Carers take a doll's head off for repair, without tools. This nut holds it on.

- Datum: the top of a stainless bolt that stands up from the neck, threaded M20 × 1.5 for 12.5 mm down to a boss of 24 mm.
- The head's stainless shaft rests on it with a flange, 17.5 mm across and 3 mm thick. The nut must pull this flange down.
- Above the flange the shaft is 12 mm thick up to height 10, where a bearing of 19 mm begins. The nut is put on the shaft before that bearing, and stays there.
- A bending moment of 6 N m tries to rock the flange.
- Fingers reach it in a hole 50 mm across in soft flesh.
- Quantity: 200 a year.

Stainless threads gall on each other when they are often undone, so the nut is brass. It is turned, threaded and knurled from bar.

At 26 mm across, it leaves 12 mm all round for fingertips and 3 mm of wall outside the thread. It reaches 8 mm down the bolt, which keeps it 4.5 mm above the boss.

The lip's 12.5 mm bore slips over the 12 mm shaft and bears on the flange from there outward. The flange rocks about one edge and pulls at the opposite one, 17.5 mm away, with 6 / 0.0175 = 340 N. The lip is 3 mm thick, so even a quarter of its root, 47 mm², sees only 7 MPa of shear.

The top is at 6 mm, 4 mm below the bearing. Unscrewed beyond that, the nut pushes the head up off its seat.

The part in CadQuery (millimetres):

```python
"""Lock nut. Its grip is knurled, and drawn plain"""

import cadquery as cq


def make_turned(profile):
    """A round piece from its (radius, z) outline."""
    return cq.Workplane("XZ").polyline(profile).close().revolve(360, (0, 0), (0, 1))


LOCK_THREAD = 20
FLANGE = (17.5, 3)
LOCK_NUT, NUT_LIP = (26, 8, 6), 12.5  # diameter, below and above the coupling bolt's top; the bore of its lip

(d, below, above), bore, lip = LOCK_NUT, LOCK_THREAD / 2, NUT_LIP / 2

result = make_turned([
    (bore, -below),
    (d / 2 - 0.5, -below),
    (d / 2, 0.5 - below),
    (d / 2, above - 0.5),
    (d / 2 - 0.5, above),
    (lip, above),
    (lip, FLANGE[1]),
    (bore, FLANGE[1]),
])
```
